Two long covers close the belt rooms on a robot's forearm, one on each side. Each needs a seal against coolant and grinding dust, to IP65, and comes off whenever a belt is changed. The datum is the wrist axis; x runs along the forearm.

- The cover's rim is round at the wrist, 62 mm in radius. It runs straight to x 287, widens to ±71 mm at x 372, and ends at x 388 with 8 mm corner chamfers. Its flat land is 13.5 mm wide.
- A round steel flange, 102 mm across, stands 3 mm proud of the forearm at the datum.
- Twelve M4 screws: x −56.5 and 381.5 on the centre line; x 9, 101, 193 and 285 at ±55.5 mm; x 371 at ±64 mm.
- Belt dust and some grease lie inside.

With two to an arm, 1,000 are needed a year.

Flat faces and twelve screws suit a flat gasket, which lifts off with the cover and goes back. NBR stands coolant and grease. A steel-rule die cuts outline, window and holes from 1 mm sheet in one stroke.

The sheet is to be squeezed to 0.8 mm, a fifth of its thickness. The outline lies 0.3 mm inside the cover's rim, so no rubber shows or catches. The window follows the inner edge of the land, which leaves a band about 13 mm wide.

At the wrist the steel flange is in the way. A 104 mm round opening clears it by 1 mm all round, and the band narrows to 9.7 mm there. The 4.5 mm holes nearest to it, at x 9, still have about 2 mm of rubber beside the opening.

The shape is the same above and below the centre line, so one gasket fits both sides of the forearm.

The part in FreeCAD (millimetres):

```python
"""Side gasket."""

import FreeCAD as App
import Part
from FreeCAD import Vector

Z = Vector(0, 0, 1)
GASKET = 1
CLEARANCE = {3: 3.4, 4: 4.5, 5: 5.5, 6: 6.6, 8: 9, 10: 11, 12: 13.5}

FORK_R = 62
FLARE_FROM, FLARE_TO, FLARE_H, COVER_END = 287, 372, 71, 388
COVER_LAND = 13.5
COVER_SCREWS = [(-56.5, 0), (COVER_END - 6.5, 0), *[(x, s * 55.5) for x in (9, 101, 193, 285) for s in (-1, 1)], (371, 64), (371, -64)]
A5_FLANGE = 102


def fork_outline(r, end, flare, chamfer_by):
    """Round at the wrist, straight, then flared toward the elbow."""
    arc = Part.Arc(Vector(0, -r, 0), Vector(-r, 0, 0), Vector(0, r, 0)).toShape()
    half = [(0, r), (FLARE_FROM, r), (min(FLARE_TO, end - chamfer_by - 2), flare), (end - chamfer_by, flare), (end, flare - chamfer_by)]
    points = half + [(x, -y) for x, y in half[::-1]]
    sides = Part.makePolygon([Vector(x, y, 0) for x, y in points])
    return Part.Face(Part.Wire([arc, *sides.Edges]))


def cover_rim(inset):
    return fork_outline(FORK_R - inset, COVER_END - inset, FLARE_H - inset, 8)


outline = cover_rim(0.3)
t = GASKET
windows = [cover_rim(COVER_LAND).extrude(Z * t), Part.makeCylinder((A5_FLANGE + 2) / 2, t)]
holes = [Part.makeCylinder(CLEARANCE[4] / 2, t, Vector(x, y, 0)) for x, y in COVER_SCREWS]

part = outline.extrude(Z * t)
for window in (*windows, *holes):
    part = part.cut(window)

result = part.removeSplitter()
Part.show(result)
```
